Fingers, weed and mooring lines must stay away from a small thruster's blade tips, and people will pick the vehicle up by whatever guards them. That guard is your part.

The propeller is 67.4 mm across. Its blades lie between 33 and 50 mm from the pod's mouth, and its hub ends at 51 mm. Three 6061 struts stand 120 degrees apart, 5.5 mm from the mouth. They end at radius 34.4 mm in flat faces 5.5 mm across, each with an M3 thread in its end. The skin of the hull runs parallel to the thruster, 42.5 mm from its axis. Allow for 100 N sideways at the outlet rim. It lives in salt and fresh water, and we fit 800 a year.

The tip gap decides this part, so it must be round. I turn and bore it from 6061-T6 tube in one chucking; a rolled and welded band would need truing afterwards. It is the struts' alloy, so neither corrodes the other in salt water.

The bore is 69 mm, which leaves 0.8 mm round the propeller and 0.1 mm at the middle of each strut's end for the screws to close. The corners of those flat ends reach radius 34.51 mm, 0.01 mm too far, so I ask the struts' designer to break them 0.5 mm: they then reach 34.47 mm, and the duct slides on. The outside is 72 mm, 6.5 mm clear of the hull. The length is 56.5 mm from the pod's mouth, so it covers blades and hub, but only from the side. Through open mouths a finger or a line would reach the blades, 6.5 mm inside the outlet and 33 mm inside the inlet, and so would a hand that lifts by the rim. So each mouth is barred.

At the inlet a ring on six ribs, in one piece with the duct, leaves two slots 6 mm wide round the 42 mm pod. ISO 13857 asks for 20 mm behind slots of up to 8 mm, and the blades are 33 mm away. The tube needs a 12 mm wall for it, and the slots are milled. The ring can't pass the struts, so the duct goes on from the pod's side, while the cap that carries them is out of the pod.

The outlet's grille must come off to let the propeller out, so it is a piece of its own, and I ask its designer for it: a disc 68.6 mm across, cut by water jet from 5 mm acetal, which doesn't corrode the duct. It has 1 mm bars 6 mm apart, a 1.1 mm rim, and in its edge four M3 holes 5.5 mm deep, 2.7 mm from the outer face, each with a filled mesh behind it. It lies flush in the bore, 0.5 mm clear of the hub. Its meshes are 5 mm square; for these the standard asks 5 mm, and the blades lie 6.5 mm behind its face. The duct has four holes to match, for three M3 x 6 screws: the hole nearest the hull stays empty, and the others are at least 45 degrees off, where a bent key has 22 mm of room. The duct alone leaves the outlet open, so the thruster must not run without the grille.

Fishing line and fine weed still pass both. The ring closes 13% of the inlet and the grille 38% of the bore, and what that costs in thrust must be measured in a tank.

Three 3.4 mm holes, 5.5 mm from the inlet rim, take the strut screws. With 100 N at the outlet the lever is 51 mm, and the worst screw carries 2 x 5,100 / (3 x 34.5) = 99 N. Over 3 x 1.5 mm of wall that is 22 MPa. The duct's rims are broken 0.3 mm for the hands.

CAD program (FreeCAD, mm):

```python
"""Duct, with a guard ring in its inlet and screw holes for the outlet's grille."""

import math

import FreeCAD as App
import Part
from FreeCAD import Vector


M3_CLEAR = 3.4
DUCT_D, DUCT_BORE, DUCT_LENGTH = 72, 69, 56.5
STRUTS = 3
STRUT_Z = 5.5
INLET_RING_BORE, INLET_RING_D, INLET_RING = 54, 57, 2  # leaves 6 mm to the 42 mm pod and 6 mm to the duct
INLET_RIBS, INLET_RIB = 6, 1.5
GRILLE_SCREW_Z = 53.8  # the outlet's grille is a piece of its own, and comes off to let the propeller out
GRILLE_SCREW_ANGLES = (0, 90, 180, 270)  # the one nearest the hull stays empty


def tube(bore, d, length):
    """A round tube that stands on z = 0."""
    return Part.makeCylinder(d / 2, length).cut(Part.makeCylinder(bore / 2, length))


def radial_hole(angle, radius, z, depth):
    """A screw hole that starts at radius, and goes inward."""
    a = math.radians(angle)
    out = Vector(math.cos(a), math.sin(a), 0)
    return Part.makeCylinder(M3_CLEAR / 2, depth, out * radius + Vector(0, 0, z), out * -1)


STRUT_ANGLES = [k * 360 / STRUTS for k in range(STRUTS)]

duct = tube(DUCT_BORE, DUCT_D, DUCT_LENGTH)
duct = duct.makeChamfer(0.3, [e for e in duct.Edges if isinstance(e.Curve, Part.Circle)])

rib_length = (DUCT_BORE - INLET_RING_D) / 2 + 1
rib = Part.makeBox(rib_length, INLET_RIB, INLET_RING,
                   Vector((DUCT_BORE + INLET_RING_D) / 4 - rib_length / 2, -INLET_RIB / 2, 0))
ribs = [rib.rotated(Vector(0, 0, 0), Vector(0, 0, 1), k * 360 / INLET_RIBS) for k in range(INLET_RIBS)]
inlet_ring = tube(INLET_RING_BORE, INLET_RING_D, INLET_RING)
duct = duct.multiFuse(ribs + [inlet_ring]).removeSplitter()

holes = [radial_hole(a, DUCT_D / 2, STRUT_Z, 3) for a in STRUT_ANGLES]
holes += [radial_hole(a, DUCT_D / 2, GRILLE_SCREW_Z, 3) for a in GRILLE_SCREW_ANGLES]
for hole in holes:
    duct = duct.cut(hole)

result = duct
Part.show(result)
```
